- Two of these guide the foot of a sliding tube inside a fixed one, in the height adjustment of a boat seat. That makes 30,000 a year.
- Sliding tube: 60 mm outside, with a wall of at least 4 mm. It has two opposite 8 mm holes, centred 9.5 mm above its lower end.
- Fixed tube: 63 mm bore. Both diameters are held to ±0.1 mm.
- The bushes travel with the sliding tube and must not hang below its end.
- They go on from the side before the tubes are put together.
- Worst load: 10.6 kN sideways, roughly in line with the holes, when the seat's back is pushed at full height.
- Wet with salt water, never greased. The user lifts the seat by hand, so it must slide freely but rock little.

Only 1.5 mm is free between the tubes, so the bush is a thin liner: a half shell 1.3 mm thick, moulded in acetal, which runs on anodised aluminium without grease. Its outside is 62.6 mm across, which leaves 0.4 mm of play, and still 0.2 mm when both tubes are at their worst limits.

It is 18 mm long, which just fits above the tube's end. The mean pressure is 10,600 / (17.9 x 62.6) = 9.5 MPa.

A hollow peg, just under 8 mm, reaches 3 mm into the tube's wall and carries the bush up and down. No screw or glue is needed, because the fixed tube shuts the bush in.

The two halves stop 4 mm apart. Each is drawn from its mould along the peg, so the curved running faces need no draft and stay true.

The part in OpenSCAD (millimetres):

```openscad
// Foot bush. The origin is on the tubes' axis, level with the peg, 9.5 mm above the sliding tube's lower end.

$fn = 96;

MOULD_DRAFT = 0.6;
TUBE_D = 73;
TUBE_WALL = 5;
INNER_D = 60;
TUBE_BORE = TUBE_D - 2 * TUBE_WALL;
FOOT_PLAY = 0.4;
FOOT_L = 18;
FOOT_GAP = 2;
PEG_D = 8;

outer = (TUBE_BORE - FOOT_PLAY) / 2;
peg_base = [INNER_D / 2 - 3, 0, 0];
eps = 0.01;

module drafted() {
    root = (FOOT_L - 0.1) / 2;
    tip = root - outer * tan(MOULD_DRAFT);

    rotate([90, 0, 0])
        linear_extrude(height = TUBE_D, center = true)
            polygon([
                [FOOT_GAP, -root],
                [FOOT_GAP + outer, -tip],
                [FOOT_GAP + outer, tip],
                [FOOT_GAP, root]
            ]);
}

module peg() {
    translate(peg_base)
        rotate([0, 90, 0])
            cylinder(h = 4, r1 = PEG_D / 2 - 0.1, r2 = PEG_D / 2 - 0.03);
}

module peg_hole() {
    translate(peg_base - [eps, 0, 0])
        rotate([0, 90, 0])
            cylinder(h = 3 + eps, r1 = 2.2, r2 = 2);
}

module bush() {
    difference() {
        union() {
            intersection() {
                linear_extrude(height = FOOT_L, center = true)
                    difference() {
                        circle(r = outer, $fn = 360);
                        circle(d = INNER_D, $fn = 360);
                    }
                drafted();
            }
            peg();
        }
        peg_hole();
    }
}

bush();
```
